A loudspeaker fires sideways through the grille in a robot's head, and this part holds it there. Datum: the speaker's axis at the face toward the grille; directions are outward, up and back, in mm.

The speaker needs a 48 mm opening and 2.9 mm screws at 42 x 42. Behind it comes a closed box whose rim is 96 (front to back) x 110 (up) with 15 mm corners, and which must seal all round. In front, a foam ring 82 across and 10 thick presses on the head's wall with up to 6 N. The wall is about 7 away and closes in toward the back by 2 degrees.

The only fixing is on bosses in the head's back: their ends lie 64 back, with M3 inserts 20.4 and 36.4 inward, at 63 up and 63 down. Screws come from the front.

There is a speaker on each side and the part should fit both: 2,000 a year. The speaker weighs 0.11 kg.

The speaker faces sideways but its bosses face forward, so the part is an angle: a panel with a foot, bent from 2 mm aluminium 5052-H32 after laser cutting.

The panel has the box rim's outline, 96 x 110 mm, so the box seals on flat metal all round. It leans 2 degrees to lie parallel to the head's wall, which keeps the foam evenly pressed; the bend is therefore 88 degrees.

Between panel and foot the sheet is 76 mm wide. The foam's 6 N over 64 mm gives 384 N mm on 51 mm³, or 8 MPa, and bends it by about 0.15 mm. The foot gives too: its 17 mm from the bend to the nearer screws add 0.12 mm, and the twist of its ends, 25 mm out to the screws, adds 0.16 mm. That makes about 0.4 mm, of the 3 mm by which the foam is squeezed. So the foam stays pressed.

The foot is 28 x 138 mm, long enough to reach the four screws above and below the box. The part is symmetrical about its middle height, so turned half round it fits the other side. Tumbling takes off the burrs.

The model, in FreeCAD:

```python
"""Baffle. Carries a speaker and its box, and holds the gasket against the grille.

x runs outward, y up and z back. The origin is the head's: the speaker's axis meets the face toward the grille at x = 146.4, z = 70.
"""

import math
import FreeCAD as App
import Part
from FreeCAD import Vector

GRILLE_Z = 70
BAFFLE_X, BAFFLE_T, BAFFLE_LEAN, BAFFLE_NECK = 146.4, 2, 2, 76  # each speaker stands on a baffle, whose foot is screwed into the shell
BAFFLE_FOOT, BAFFLE_FOOT_X, BAFFLE_SEAT_Z, BAFFLE_SCREWS = (28, 138), 118, 134, (16, 126)
SPEAKER_CUT = 48
SPEAKER_PITCH = 42
BOX = (86, 100)
BOX_R = 10
BOX_RIM = 5
CLEAR = {2.2: 2.6, 2.9: 3.6, 3: 3.6, 4: 4.8, 5: 5.8, 6: 7}  # clearance holes by screw size; from 3 up, ISO 273, coarse


def grid(size, y=0):
    return [(i * size[0] / 2, y + j * size[1] / 2) for i in (1, -1) for j in (1, -1)]


FOOT_SCREW_SPOTS = [(BAFFLE_FOOT_X + x, y) for x, y in grid(BAFFLE_SCREWS)]
SPEAKER_SCREW_SPOTS = grid((SPEAKER_PITCH, SPEAKER_PITCH))


def slope(degrees):
    return math.tan(math.radians(degrees))


def rounded_plate(length, width, radius):
    """A sheet with rounded corners, centred on the origin, its top at z = 0."""
    plate = Part.makeBox(length, width, BAFFLE_T, Vector(-length / 2, -width / 2, -BAFFLE_T))
    return plate.makeFillet(radius, [e for e in plate.Edges if abs(e.Length - BAFFLE_T) < 0.01])


def hole(diameter, x, y, z=0):
    """A drill through a sheet whose top is at z."""
    return Part.makeCylinder(diameter / 2, 3 * BAFFLE_T, Vector(x, y, z - 2 * BAFFLE_T))


def round_bend(shape, corner, radius):
    """Rounds the edge along y whose middle is at the corner."""
    return shape.makeFillet(radius, [e for e in shape.Edges if e.CenterOfMass.distanceToPoint(corner) < 0.01])


BAFFLE = App.Placement(Vector(BAFFLE_X, 0, GRILLE_Z), App.Rotation(Vector(0, 1, 0), 90 - BAFFLE_LEAN))


def box_outline(more):
    """The speaker box's mouth, grown all round."""
    return BOX[0] + 2 * more, BOX[1] + 2 * more, BOX_R + more


# the neck, bent at an inner radius of one thickness
front, back = BAFFLE.Base, BAFFLE.multVec(Vector(0, 0, -BAFFLE_T))
under_z = BAFFLE_SEAT_Z - BAFFLE_T
outer_knee = Vector(front.x - (BAFFLE_SEAT_Z - front.z) * slope(BAFFLE_LEAN), 0, BAFFLE_SEAT_Z)
inner_knee = Vector(back.x - (under_z - back.z) * slope(BAFFLE_LEAN), 0, under_z)
section = Part.Face(Part.makePolygon([
    front,
    outer_knee,
    Vector(BAFFLE_FOOT_X, 0, BAFFLE_SEAT_Z),
    Vector(BAFFLE_FOOT_X, 0, under_z),
    inner_knee,
    back,
    front,
]))
neck = section.translated(Vector(0, -BAFFLE_NECK / 2, 0)).extrude(Vector(0, BAFFLE_NECK, 0))
neck = round_bend(neck, outer_knee, 2 * BAFFLE_T)
neck = round_bend(neck, inner_knee, BAFFLE_T)

plate = rounded_plate(*box_outline(BOX_RIM)).transformed(BAFFLE.toMatrix())
foot = rounded_plate(*BAFFLE_FOOT, 5).translated(Vector(BAFFLE_FOOT_X, 0, BAFFLE_SEAT_Z))
baffle = neck.multiFuse([plate, foot]).removeSplitter()

# the inside corners where the neck meets the plate and the foot
across = [e for e in baffle.Edges if abs(e.Length - BAFFLE_T) < 0.01 and abs(abs(e.CenterOfMass.y) - BAFFLE_NECK / 2) < 0.01]
baffle = baffle.makeFillet(1.5, across)

holes = [hole(CLEAR[3], x, y, BAFFLE_SEAT_Z) for x, y in FOOT_SCREW_SPOTS]
speaker_holes = [hole(SPEAKER_CUT, 0, 0)] + [hole(CLEAR[2.9], x, y) for x, y in SPEAKER_SCREW_SPOTS]
holes += [h.transformed(BAFFLE.toMatrix()) for h in speaker_holes]

result = baffle.cut(holes)
Part.show(result)
```
